Before a clock is carried, this piece clamps its pendulum rod against a fixed post. 10,000 a year.

Datum: the axis of the arbor it sits fast on (seat 2.53 mm thick, 1.2 mm long). Take x toward the post, with the piece in its locked position, seen from the front.
- The rod is 2 mm thick and stands square to x. Its near side is 24 mm from the axis, with the post directly behind.
- Press on it with 3 to 5 N, in spite of small errors.
- A 6.5 mm pin at (8.8, −3.0), cut down to 3 mm by a groove 1.6 mm wide at its floor, ends the locking turn.
- To release, it turns 56.8° anticlockwise. A 4.5 mm pillar then stands at (16.4, 16.4) in the piece's own axes and must stop it.
- Released, it must clear the swinging rod, whose axis comes within 11.8 mm of the arbor, measured 68.8° below the piece's own x.

A rigid lever would either miss the rod or jam on it, so the piece includes its own spring. Phosphor bronze strip, spring-hard and 1 mm thick, gives lever and leaf in one blank and enters the pin's 1.6 mm groove.

From a 6 mm hub the stiff body rises to (17, 13). There a leaf 1 mm wide turns back down to a round nose on the x axis. The nose reaches 24.3 mm, so the rod pushes it back 0.3 mm. This detour gives the leaf about 14 mm of length within a short reach, and the force comes to about 4 N. The leaf's root then sees nearly 290 MPa, which hard bronze takes without setting.

The body's lower edge lies at y = −1.45 and lands on the 3 mm floor of the pin's groove. On release, the round at the leaf's root, 1.2 mm in radius, meets the pillar, and the nose clears the rod by 1.2 mm. The 2.5 mm bore is reamed for a press fit on the arbor.

The model, in CadQuery:

```python
"""Catch. For carrying. Turned down onto the left pin, its leaf presses the rod into the right one with 4 N."""

from math import atan2, cos, degrees, radians, sin
import cadquery as cq


def polar(radius, angle):
    return cq.Vector(radius * cos(radians(angle)), radius * sin(radians(angle)))


def turned(v, angle):
    c, s = cos(radians(angle)), sin(radians(angle))
    return cq.Vector(v.x * c - v.y * s, v.x * s + v.y * c)


PALLET = cq.Vector(0, 135)
ROD_D = 2
ROD_X = -0.4
BANKING = 6
BANKING_DROPS = (66, 61)
BANKING_D = 3
BANKING_PINS = [
    PALLET + turned(cq.Vector(ROD_X + side * (ROD_D + BANKING_D) / 2, -drop), side * BANKING)
    for side, drop in zip((-1, 1), BANKING_DROPS)
]
CATCH_L = 24
CATCH_T = 1
CATCH_BORE = 2.5
CATCH_LEAF = 1
CATCH_NOSE = 1.2
CATCH_ROOT = cq.Vector(17, 13)
CATCH_SQUEEZE = 0.3
CATCH = BANKING_PINS[1] - polar(CATCH_L + ROD_D + BANKING_D / 2, BANKING)

nose = cq.Vector(CATCH_L + CATCH_SQUEEZE - CATCH_NOSE, 0)
stop = turned(BANKING_PINS[0] - CATCH, -BANKING)
edge = stop.y + BANKING_D / 2

body = (
    cq.Workplane("XY")
    .polyline([
        (-1.6, edge),
        (stop.x + 2, edge),
        (stop.x + 2, 3),
        (CATCH_ROOT.x - 0.2, CATCH_ROOT.y - 1.1),
        (CATCH_ROOT.x - 0.7, CATCH_ROOT.y + 0.9),
        (-1.6, 2.4),
    ])
    .close()
    .extrude(CATCH_T)
)
hub = cq.Workplane("XY").circle(3).extrude(CATCH_T)

span = nose - CATCH_ROOT
middle = (nose + CATCH_ROOT) * 0.5
leaf = (
    cq.Workplane("XY")
    .moveTo(middle.x, middle.y)
    .slot2D(span.Length + CATCH_LEAF, CATCH_LEAF, degrees(atan2(span.y, span.x)))
    .extrude(CATCH_T)
)
ends = (
    cq.Workplane("XY")
    .pushPoints([(nose.x, nose.y), (CATCH_ROOT.x, CATCH_ROOT.y)])
    .circle(CATCH_NOSE)
    .extrude(CATCH_T)
)

result = (
    body.union(hub)
    .union(leaf)
    .union(ends)
    .cut(cq.Workplane("XY").circle(CATCH_BORE / 2).extrude(CATCH_T))
)
```
